- Carries one side of an instrument shelf on a cart's push handle, and lets the owner set the shelf's height without special tools.
- Handle: 32 mm stainless tube uprights with a 25 mm crossbar between them. Datum is the crossbar's top. The upright is straight to 152 mm above it, then bends away to the rear, with a radius of 80 mm on its axis.
- Shelf hanger: 30 mm wide, held by two M8 bolts 48 mm apart. At the normal height these lie 116 and 164 mm above the datum. Users want about 90 mm of downward adjustment.
- Load per side: 125 N acting 210 mm ahead, so about 550 N on each bolt, one pulling and one pushing.
- Outdoors. The handle stays uncoated.
- 240 a year.

The strip is welded to stainless tube and stays bare, so it is 304 as well, laser-cut from 4 mm sheet with all its holes in one go.

It is 40 mm wide and 190 mm long. It stands on the crossbar and lies against the inner side of the upright, so it can be welded along both. Its top 38 mm stand beside the upright's bend, where a gap slowly opens. At 172 mm up this is still under 0.7 mm, and the weld must run on to there, past the top hole. Seven 9 mm holes start 20 mm up and follow at 24 mm pitch. The hanger's bolts, 48 mm apart, use every second hole, so the shelf can drop by four steps, 96 mm in all.

The holes lie on the strip's centre line, 20 mm from the upright. There 550 N makes 11 N m. If only 48 mm of the strip's length works, 4 mm thickness gives about 85 MPa, which 304 carries easily. At the top hole the weld ends 8 mm above the bolt, so only 32 mm works, with about 130 MPa; 304 yields at about 210. If the weld stopped where the bend begins, only 12 mm would work, with about 345 MPa, and the strip would yield.

CAD program (OpenSCAD, mm):

```openscad
// Shelf strip, drawn lying flat: X = 0 is its lower end, on the crossbar's top, X runs up the handle and Z forward.

$fn = 96;

TUBE_CORNER = 3;
STRIP_WIDE = 40;
STRIP_LENGTH = 190;
STRIP_THICK = 4;
STRIP_PITCH = 24;
STRIP_HOLES = 7;
STRIP_FIRST = 20;
STRIP_HOLE_D = 9;

module pierce(points, d) {
    for (p = points)
        translate(p) circle(d = d);
}

module outline() {
    difference() {
        offset(r = TUBE_CORNER) offset(delta = -TUBE_CORNER)
            translate([0, -STRIP_WIDE / 2]) square([STRIP_LENGTH, STRIP_WIDE]);
        pierce([for (k = [0 : STRIP_HOLES - 1]) [STRIP_FIRST + STRIP_PITCH * k, 0]], STRIP_HOLE_D);
    }
}

linear_extrude(STRIP_THICK) outline();
```
